Between an oven's hot chamber and its door runs a short collar. It lines the mouth and holds the door seal. Depths are measured back from the cabinet's front plane.

- The chamber's front plate, at 13.2 to 14 mm, has a 462 × 468 mm opening with 25 mm corners, 16 mm above the chamber's floor. The joint must be tight.
- The cabinet's frame, at 0 to 1 mm, has a concentric opening of 472 × 478 mm. It stays cold and must never touch.
- The door seal, a silicone bulb 15 mm wide, clips on the collar's front edge at depth 0. Its clip is 8 mm deep, 0.4 mm open when relaxed and 1.4 mm thick both outside and inside the collar.
- The shut door presses the seal with about 120 N in all.
- Wire shelves 452 mm wide pass through.
- 250 °C, water vapour, wiped with mild detergent.
- We need 1,000 a year.

A seal that clips on an edge wants that edge thin, smooth and unbroken. The collar is therefore a single strip of 0.8 mm stainless steel 304, 14 mm deep, rolled at four corners and welded shut. The only seam lies in the middle of the bottom run, where the strip is straight.

Outside it measures 462 × 468 mm, to fit the front plate's opening for welding. The 25 mm corners let the bulb seal bend round without a kink. Inside, 460.4 mm remains. The clip takes 1.4 mm of it on each side and leaves 457.6 mm, so a 452 mm shelf has 2.8 mm on each side.

The sheet's 0.8 mm spreads the clip by 0.4 mm, which makes it grip. Strength does not matter: 120 N over about 1,800 mm of edge is 0.07 N/mm.

The chamber stands on its floor and grows upward, so the top edge moves most: 484 × 17×10⁻⁶ × 230 = 1.9 mm. Of the 5 mm to the frame the clip takes 1.4 mm, so 1.7 mm is still free when hot.

The part in CadQuery (millimetres):

```python
"""Throat: the collar, with Y up and Z towards the door. Its front edge, at depth 0, is at Z = 0; depths run to -Z."""

import cadquery as cq

S = 0.8
SEAM = 0.4
MOUTH_W, MOUTH_H, MOUTH_R, THROAT = 462, 468, 25, 14

throat = (
    cq.Workplane("XY", origin=(0, 0, -THROAT))
    .rect(MOUTH_W, MOUTH_H)
    .extrude(THROAT)
    .edges("|Z")
    .fillet(MOUTH_R)
)
bore = (
    cq.Workplane("XY", origin=(0, 0, -THROAT))
    .rect(MOUTH_W - 2 * S, MOUTH_H - 2 * S)
    .extrude(THROAT)
    .edges("|Z")
    .fillet(MOUTH_R - S)
)
seam = cq.Workplane("XY", origin=(0, -MOUTH_H / 2, -THROAT / 2)).box(SEAM, 4 * S, 2 * THROAT)

result = throat.cut(bore).cut(seam)
```
